- Final reduction of a finger drive. It must hold the finger when the motor is off.
- Datum: on the worm's axis, level with the wheel's centre; +x toward the motor.
- Wheel: bronze, 20 teeth, module 0.5, 25° pressure angle, hollow right-hand teeth, 8 mm centre distance.
- Motor shaft: 1.96 mm with a flat 0.68 mm from its axis, reaching from x = 8 to x = 0.5. It must take no thrust.
- Bearings: 3 mm bores. Thrust faces at x = −2.4 and x = 3.95, with 0.02 mm of end play in all. The front face is flat only beyond 5 mm diameter.
- Room: 7.2 mm bore round the thread.
- Load: 180 N toward the motor at stall; 345 rpm; greased.
- Six per hand, 1,200 a year.

Holding without current asks for a low lead angle. One start on a 6 mm pitch diameter gives atan(0.5/6) = 4.8°, below the 5.7° friction angle of greased steel on bronze at 0.1. The 6 mm also follows from the 8 mm centre distance and the 10 mm wheel.

Thread, collars and 2.96 mm journals are one piece of 16MnCr5, turned, case-hardened and ground where it runs. The flanks are polished to spare the bronze.

A D-shaped bore takes the motor's flat and slides on it, so the shaft passes torque but no thrust. The bore is relieved to 2.1 mm at the rear, which keeps the broached length short, and has a cone at the mouth for the shaft.

The front collar is 6.5 mm across. On the flat between 5 and 6.5 mm, 180 N gives 180 / 13.5 = 13 MPa. The thread is 7 mm over its tips and 3.8 mm long.

The part in build123d (millimetres):

```python
"""Worm. One start, right hand. It is driven by the flat in its bore and is free to slide on it. It is drawn along z, which is the brief's x, from the same origin."""

import math
from build123d import *

PLAY = 0.04  # running fits; it comes off the shaft
LEAD_IN = 0.3
MODULE = 0.5
PRESSURE = 25
WORM_PITCH_D, WORM_X = 6, (-2.1, 1.7)  # the ends of its thread
WORM_LEAD = math.pi * MODULE
THRUST_X = (-2.4, 3.95)  # the bearings' thrust faces; a grip pushes the worm toward +x
WORM_NECK_D, THRUST_D, THRUST_T = 4.4, 6.5, 0.8  # the front collar bears on the flat of its bush: 13 MPa in a stall
JOURNAL_D, JOURNAL_REAR, JOURNAL_FRONT = 3, 1.9, 3.6
WORM_RELIEF_D, WORM_RELIEF_L, WORM_MOUTH = 2.1, 5.5, 0.15  # behind the broached length, and the lead-in for the shaft
SHAFT_D = 2
SHAFT_FLAT = 0.7
END_PLAY = 0.02  # of the worm; the rear bearing is screwed home on its 0.5 mm pitch and eased by 15 degrees to set it
SIDES = (-1, 1)
UP, DOWN = (Align.CENTER, Align.CENTER, Align.MIN), (Align.CENTER, Align.CENTER, Align.MAX)


def turned(*points):
    """A half section for a revolve about Z, from (diameter, z) pairs."""
    return Plane.XZ * Face(Wire.make_polygon([(d / 2, z) for d, z in points]))


def shaft_section(play=0):
    r, flat = (SHAFT_D - play) / 2, SHAFT_FLAT - play / 2
    half = math.sqrt(r * r - flat * flat)
    return Face(Wire([Edge.make_three_point_arc((flat, half), (-r, 0), (flat, -half)), Edge.make_line((flat, -half), (flat, half))]))


WORM_D, WORM_ROOT_D = WORM_PITCH_D + 2 * MODULE, WORM_PITCH_D - 2.5 * MODULE
WORM_FACES = (THRUST_X[0] + END_PLAY / 2, THRUST_X[1] - END_PLAY / 2)
WORM_ENDS = (THRUST_X[0] - JOURNAL_REAR, THRUST_X[1] + JOURNAL_FRONT)
WORM_REAR, WORM_FRONT = ([(JOURNAL_D - PLAY - LEAD_IN, end), (JOURNAL_D - PLAY, end - side * LEAD_IN), (JOURNAL_D - PLAY, face), (collar, face)]
                         for side, end, face, collar in zip(SIDES, WORM_ENDS, WORM_FACES, (WORM_NECK_D, THRUST_D)))
THRUST_BACK = THRUST_X[1] - THRUST_T


def worm_gap(diameter):
    return WORM_LEAD / 2 + (diameter - WORM_PITCH_D) * math.tan(math.radians(PRESSURE))


def solid_of(profile, bore=0):
    """A turned piece, from its outside as (diameter, z) pairs."""
    with BuildPart() as piece:
        revolve(turned((bore, profile[0][1]), *profile, (bore, profile[-1][1])), Axis.Z)
    return piece.part


tip_r, root_r, gap, (rear, front) = WORM_D / 2, WORM_ROOT_D / 2, lambda r: worm_gap(2 * r) / 2, WORM_ENDS
groove = Plane.XZ * Face(Wire.make_polygon([(root_r, -gap(root_r)), (tip_r + 0.1, -gap(tip_r + 0.1)), (tip_r + 0.1, gap(tip_r + 0.1)), (root_r, gap(root_r))]))
turn = Solid.sweep(groove, Wire([Edge.make_helix(WORM_LEAD, WORM_LEAD, root_r)]), is_frenet=True)
with BuildPart() as worm:
    with Locations((0, 0, WORM_X[0])):
        Cylinder(tip_r, WORM_X[1] - WORM_X[0], rotation=(0, 0, 45), align=UP)
    for k in range(-2, 2):
        add(Pos(0, 0, k * WORM_LEAD) * turn, mode=Mode.SUBTRACT)
    add(solid_of([*WORM_REAR, (WORM_NECK_D, THRUST_BACK), (THRUST_D, THRUST_BACK), *WORM_FRONT[::-1]]))
    with Locations((0, 0, rear)):
        Cylinder(WORM_RELIEF_D / 2, WORM_RELIEF_L, align=UP, mode=Mode.SUBTRACT)
    with BuildSketch():
        add(shaft_section())
    extrude(amount=front, mode=Mode.SUBTRACT)
    with Locations((0, 0, front)):
        Cone(SHAFT_FLAT, SHAFT_D / 2 + WORM_MOUTH, SHAFT_D / 2 + WORM_MOUTH - SHAFT_FLAT, align=DOWN, mode=Mode.SUBTRACT)

result = worm.part
```
